Please design the hood over two roller brushes in a floor scrubber. Heights are from the floor, and lengths from the midline between the brushes, forward positive. The brushes are 150 mm across, with axes at 75 high and ±85. Side plates that carry their bearings close the ends, 754 apart.

At mid-width two lugs stand on the hood at 161 high, 35.2 to 43.2 each side of the middle and 40 long. The deck is lifted and pressed by them, with 2,500 N at worst. A tilting block between them lands on the same surface. Drive motors overhang the ends from 169 up. A castor sweeps to 220 ahead.

Chips fly rearward into a tray that starts at −166, with a front edge 60 high. A 9 mm water spigot enters from above at 152 ahead, 205 right of the middle. Water and detergent are constant. 200 a year.

The hood is a roof, a splash wall and a beam between the side plates in one piece. One stainless 304 sheet, 5 mm thick, is laser-cut and bent twice, and the side plates and lugs are welded to it. It needs no paint, which the chips would strip.

The roof's top lies at 161 and clears the bristles by 6 mm underneath. The front wall comes down to 35 above the floor and keeps 8 mm from the front brush. The rear lip stops at 125. That leaves 65 mm of open height over the tray's edge, so that chips can fly in.

The front wall also makes the beam deep. With 2,500 N at mid-span the moment is 471 N·m. The lugs stand midway between the front wall and the rear lip, so each edge carries about half of it, 236 N·m. With its half of the roof the front wall has about 2.1 million mm⁴, and its lower edge sees some 11 MPa. The lip has only some 57,000 mm⁴, and its lower edge sees some 130 MPa. The flat roof round the lugs bends more, and is to be tested at that load. It spans 332 mm from front wall to lip, so 2,500 N makes 208 N·m across it. Shared by an equal length of roof, that is some 150 MPa, and 304 yields from about 210. A 4 mm sheet would see some 234 MPa there, about 11% over. The water hole is drilled after bending. The spray pipe under the roof must sit 1 mm lower than under a 4 mm sheet, and the spigot must reach 7 mm below its flange instead of 6 to enter it. Both are asked of their designers.

The model, in build123d:

```python
"""Deck housing."""

from build123d import *

DECK_TOP = 161
DECK_X = 377
DECK_FRONT = 173
DECK_REAR = -164
DECK_T = 5  # at 4 the roof would yield round the lugs
SPRAY_Y = 152
SPRAY_INLET_X = 205
TOP = (Align.CENTER, Align.CENTER, Align.MAX)
CUT = Mode.SUBTRACT


def profile(points, radius=0):
    """A face through corner points; a third number in a point is that corner's own radius."""
    with BuildSketch() as face:
        Polygon(*[p[:2] for p in points], align=None)
        for p in points:
            if r := (p[2] if len(p) > 2 else radius):
                fillet(face.vertices().sort_by_distance((*p[:2], 0))[0], r)
    shape = face.face()
    return shape if shape.normal_at().Z > 0 else -shape


def folded(points, thickness, radius):
    """The section of a bent sheet whose outer face runs through the points, with the metal on its left."""
    path, near, far = [Vector(*p) for p in points], [], []
    for k, p in enumerate(path):
        a, b = (p - path[k - 1] if k else path[1] - p).normalized(), (path[k + 1] - p if k + 1 < len(path) else p - path[k - 1]).normalized()
        q, turn = p + Vector(-a.Y - b.Y, a.X + b.X) * (thickness / (1 + a.dot(b))), a.cross(b).Z
        radii = (0, 0) if abs(turn) < 1e-9 else (radius + thickness, radius) if turn > 0 else (radius, radius + thickness)
        near.append((p.X, p.Y, radii[0]))
        far.append((q.X, q.Y, radii[1]))
    return profile(near + far[::-1])


def bore(places, diameter, depth, above=0):
    """Drills a hole down the z axis of each place, in the part that is being built."""
    with Locations(*[at * Pos(0, 0, above) for at in places]):
        Cylinder(diameter / 2, depth + above, align=TOP, mode=CUT)


with BuildPart() as housing:
    with BuildSketch(Plane.YZ):
        add(folded([(DECK_FRONT, 35), (DECK_FRONT, DECK_TOP), (DECK_REAR, DECK_TOP), (DECK_REAR, 125)], DECK_T, 5))
    extrude(amount=DECK_X, both=True)
    bore([Pos(SPRAY_INLET_X, SPRAY_Y, DECK_TOP)], 9, DECK_T)

result = housing.part
```
